Two arms hold a drip tray out in front of a drinks cabinet; please design one that serves both sides. Datum: the cabinet's middle at its front edge, y to the rear, z from the counter.

At the back, the base's side flange has its inner face at x = 378, with M5 studs at y = 22 and 112, z = 115. The point of a 4.2 mm screw also comes through there at y = 55. The base's floor has its top at z = 104, and the bend from it into the flange ends at z = 106. In front, M5 screws come in from outside through the tray's side wall at y = -162 and -22, z = 115. Nobody can reach behind them with a spanner. The tray leaves free the space from x = 371 to 378.

Worst case is a blocked drain: the full tray with cups weighs 170 N, half on each arm, centred at y = -147. Syrup and water drip on it. That makes 4,000 arms a year.

The space is 7 mm thick, and the load is vertical. A flat bar on edge fits both: 4 mm thick, 24 mm high and 296 mm long. That leaves 3 mm beside it for the front nuts. It has no bends, so the same bar serves left and right. Only the front nuts make it left or right: they sit on the face towards the cabinet's middle, so half of the bars get them on one face and half on the other. Stainless 304 stands the syrup. The bar is laser cut, and tumbled so that its edges don't cut whoever fits the tray.

Half the load is 85 N, acting 169 mm ahead of the first stud, which makes 14.4 N·m. At that stud's hole, which lies below the bar's middle, the section modulus is about 322 mm³, so the stress is 45 MPa, far below yield.

All holes lie in one row at z = 115. The two studs and the screw point get 5.5 mm clearance holes. The two front holes are 6.4 mm, for M5 clinch nuts, since a loose nut there couldn't be held. The corners have a 3 mm radius.

The model, in FreeCAD:

```python
"""Tray arm. A flat bar that runs from the base's side flange out into the tray."""

import FreeCAD as App
import Part
from FreeCAD import Vector

SKIN = 1
STEEL = 2
ARM = 4
M5_CLEAR = 5.5
M5_CLINCH = 6.4
HALF = 381
LEG = 102
SCREW_LINE = LEG + 13
ARM_X, ARM_LOW, ARM_HEIGHT = HALF - SKIN - STEEL, LEG + 4.5, 24
ARM_START, ARM_END = -172, 124
WRAPPER_SCREWS = [(55, SCREW_LINE)]
TRAY_SCREWS = [(y, SCREW_LINE) for y in (-162, -22)]
ARM_STUDS = [(y, SCREW_LINE) for y in (22, 112)]


def holes(points, diameter):
    return [
        Part.makeCylinder(diameter / 2, ARM + 2, Vector(ARM_X - ARM - 1, y, z), Vector(1, 0, 0))
        for y, z in points
    ]


arm = Part.makeBox(
    ARM, ARM_END - ARM_START, ARM_HEIGHT, Vector(ARM_X - ARM, ARM_START, ARM_LOW)
)
corners = [e for e in arm.Edges if e.BoundBox.XLength > ARM / 2]
arm = arm.makeFillet(3, corners)
arm = arm.cut(holes(ARM_STUDS + WRAPPER_SCREWS, M5_CLEAR) + holes(TRAY_SCREWS, M5_CLINCH))

result = arm
Part.show(result)
```
